Between the turning screw of a hand clamp and the work sits a small pad that must not turn with the screw. Dimensions are from the centre of the screw's ball tip.

- Ball: 7.5 mm, on a 5 mm neck with a 1.2 mm radius at the ball; a 12 mm shoulder stands 6 mm behind the centre.
- The pad turns freely on the ball, tilts at least 10° each way and stays on when the screw is backed off.
- It is fitted after the screw has passed through its nut.
- Fully open, it draws back against the nut, which has a 10 mm bore and a 13 mm, 90° countersink, and must stop there without jamming.
- Working face: at most 8 mm ahead of the centre. It closes on a flat jaw 19.5 mm wide.
- Thrust: 4.5 kN.
- Damp workshops, very low cost, 20,000 a year.

Holding a ball captive without an extra part calls for a lip that can be closed after fitting, so the steel must be soft. C10C is cold formed with the socket open, zinc plated, then closed round the ball.

The socket is 7.7 mm, for 0.2 mm of play. The closed mouth of 6.4 mm catches the ball by 0.55 mm a side and lets the pad tilt 13.4° before it meets the neck. The lip only drags the pad back; thrust goes straight into a solid floor 3.6 mm thick.

The foot is 16 mm across and fits the jaw. Its flat face spreads 4.5 kN at about 25 MPa, which still dents timber. It grips at a larger radius than the ball rubs, so it stands still.

The 9.6 mm collar enters the nut's bore, and the 90° flare seats in the countersink, too steep to wedge. Forcing the screw beyond that seat can pull the lip off the ball.

The model, in FreeCAD:

```python
"""Pad. Z runs from the working face, at 0, to the lip; the ball's centre is at PIVOT_Z."""

from math import sqrt
import FreeCAD as App
import Part
from FreeCAD import Vector

BALL_D = 7.5
FOOT_D, FOOT_H, PAD_H, PAD_R = 16, 1.5, 10, 0.5   # a solid foot with a flat face
COLLAR_D, WAIST_R = 9.6, 1                        # the collar passes freely into the nut's bore
SOCKET_D, MOUTH_D, FLOOR = 7.7, 6.4, 3.6          # the socket, with its lip closed behind the ball
LIP_D = sqrt(COLLAR_D**2 - SOCKET_D**2 + MOUTH_D**2)  # the lip keeps its ring area as it is closed
WAIST_Z = FOOT_H + (FOOT_D - COLLAR_D) / 2        # the flare is a 90 degree cone, like its seat in the nut
PIVOT_Z = FLOOR + BALL_D / 2

# Foot, flare, collar and lip
profile = Part.makePolygon([
    Vector(x, 0, z) for x, z in [
        (0, 0), (FOOT_D / 2, 0), (FOOT_D / 2, FOOT_H), (COLLAR_D / 2, WAIST_Z),
        (COLLAR_D / 2, PIVOT_Z), (LIP_D / 2, PAD_H), (0, PAD_H), (0, 0),
    ]
])
pad = Part.Face(profile).revolve(Vector(0, 0, 0), Vector(0, 0, 1), 360)

circles = [e for e in pad.Edges if isinstance(e.Curve, Part.Circle)]
pad = pad.makeFillet(
    PAD_R,
    [e for e in circles if not WAIST_Z - 0.1 < e.CenterOfMass.z < PIVOT_Z + 0.1],
)
circles = [e for e in pad.Edges if isinstance(e.Curve, Part.Circle)]
pad = pad.makeFillet(
    WAIST_R,
    [e for e in circles if abs(e.CenterOfMass.z - WAIST_Z) < 0.01],
)

# Socket and its mouth
socket_centre = Vector(0, 0, FLOOR + SOCKET_D / 2)
socket = Part.makeSphere(SOCKET_D / 2, socket_centre)
mouth = Part.makeCylinder(MOUTH_D / 2, PAD_H, socket_centre)

result = pad.cut(socket).cut(mouth)
Part.show(result)
```
